This shaft swings a toy robot's left arm by 25° each way and keeps the arm on the body. Measured outwards from the chest's middle, it turns in 10.2 mm bores, split front and back, in a rib at 29.0 to 30.4 mm and in the chest's wall at 41.9 to 44.1 mm. A link with a 4.8 mm eye, 2.3 mm thick, lies at 22.6 to 24.9 mm and moves 4.2 mm up and down from its middle position. The arm's ball, centred at 58.5 mm, closes round the shaft in two halves, can be hollowed to suit, and squeezes a 10 × 1.5 mm O-ring that slips at about 0.07 N m. A child may pull the arm with 90 N in any direction, up to 66 mm below the ball's centre and, at that depth, 20 mm further out. Yearly number: 100,000.

A stroke of 4.2 mm and a swing of 25° call for a lever of 4.2/sin 25° = 10 mm. I mould lever and shaft in one piece of acetal, which runs in ABS with a little grease.

The lever carries a 4.6 mm pin for the link, with a pilot hole for a retaining screw. The shaft is 10 mm across. Its core hole narrows only from 4.0 mm at the lever's end to 3.94 mm at its floor, for a press fit on a 4 mm steel pin. A 1.5 mm hole through the floor lets the air out as the pin goes in, and lets the mould hold its slender core at both ends.

Steps 12.4 mm across stand on both sides of the rib with 0.2 mm of play. Another collar, 0.24 mm behind the chest's wall, takes over in a hard outward pull, so the rib does not bear it alone. A 13.6 mm flange at 48.6 to 50.5 mm holds the arm's ball; the O-ring sits just outside it.

With the core hole empty, a pull down at the ball, 90 N × 15.5 mm, would give the shaft about 15 MPa. Pulled sideways at 66 mm, it would see about 62 MPa, near acetal's limit. Pulled outwards and up at the same point, 90 N × 75 mm would give about 70 MPa, and acetal yields at about 65 MPa: acetal alone is too weak. So a hardened steel dowel pin, 4 mm across and 30 mm long, is pressed in from the lever's end to the hole's floor, before the shaft is fitted. The pin's bending stiffness is 2.6 N m², that of the acetal round it 1.3 N m². The pin thus takes about two thirds of the bending and leaves the acetal about 24 MPa; that must be tested. The pin itself sees about 710 MPa, too much for a soft one.

CAD program (CadQuery, mm):

```python
"""Left shoulder shaft."""

from math import radians, tan
import cadquery as cq

WALL = 2.0
RIB = 1.4
DRAFT = 0.6
LEAD_IN = 0.3
SMALL_PILOT, SMALL_POST = 1.8, 4.6
SHOULDER_X = 58.5
SHOULDER_BOSS_X = 44.3
BEARING_RIB = (29, 30.4)
SHAFT_D, SHAFT_BORE, SHAFT_STEP = 10, 4, 12.4
BORE_DRAFT, SHAFT_VENT = 0.05, 1.5  # the bore is a press fit for a hardened steel pin, 4 x 30, pushed in to its floor; the vent lets the air out
THRUST_X, THRUST_CONE = SHOULDER_BOSS_X - WALL - 0.8, 0.16  # face of the collar behind the chest's wall
CLUTCH_D = 13.6
CLUTCH_X = (-9.9, -8)
OUTER_BEARING = (-1.6, 0.2)
LEVER, LEVER_X, ARM_LINK_X = 10, (25.2, 28.8), (22.6, 24.9)


def rod(y, start, end, d, draft):
    """A round hole along x, d across at its start. It narrows toward its end."""
    length = end - start
    return cq.Solid.makeCone(d / 2, d / 2 - length * tan(radians(draft)), length, cq.Vector(start, y, 0), cq.Vector(1, 0, 0))


def make_left_shoulder_shaft():
    """Its lever points along -y. Two steps hold it in the chest, a collar passes a pull on the arm to the chest's wall,
    and a flange holds the shoulder ball on it."""
    (x0, x1), r, step, rim = LEVER_X, SHAFT_D / 2, SHAFT_STEP / 2, CLUTCH_D / 2
    collar, (near, far), end = BEARING_RIB[1] + 0.2, (SHOULDER_X + x for x in CLUTCH_X), SHOULDER_X + OUTER_BEARING[1] + LEAD_IN
    neck = (collar + RIB + 0.04, THRUST_X - RIB - 0.04)
    profile = [
        (x0 - 0.1, 0), (x0, step), (x1, step), (x1 + 0.04, r), (collar - 0.04, r), (collar, step), (collar + RIB, step),
        (neck[0], r), (neck[1], r), (THRUST_X - RIB, step), (THRUST_X, step),
        (THRUST_X + THRUST_CONE, r), (near, r), (near + 0.04, rim), (far - 0.04, rim), (far, r), (end - LEAD_IN, r), (end, r - LEAD_IN),
        (end + 0.1, 0),
    ]
    shaft = (
        cq.Workplane("XY")
        .polyline(profile)
        .close()
        .revolve(360, (0, 0, 0), (1, 0, 0))
        .edges(cq.selectors.NearestToPointSelector((neck[0], 0, 0)) + cq.selectors.NearestToPointSelector((neck[1], 0, 0)))
        .fillet(0.6)
    )
    lever = cq.Workplane("YZ", origin=(x0, -LEVER / 2, 0)).slot2D(LEVER + 6, 6).extrude(x1 - x0)
    post_end = ARM_LINK_X[0] - 0.2
    post = cq.Workplane("YZ", origin=(post_end, -LEVER, 0)).circle(SMALL_POST / 2).extrude(x0 - post_end)
    vent = cq.Workplane("YZ", origin=(end - 3, 0, 0)).circle(SHAFT_VENT / 2).extrude(4)
    return (
        shaft.union(lever)
        .union(post)
        .cut(cq.Workplane(obj=rod(0, x0 - 1, end - 2, SHAFT_BORE, BORE_DRAFT)))
        .cut(vent)
        .cut(cq.Workplane(obj=rod(-LEVER, post_end, x1, SMALL_PILOT, DRAFT)))
    )


result = make_left_shoulder_shaft()
```
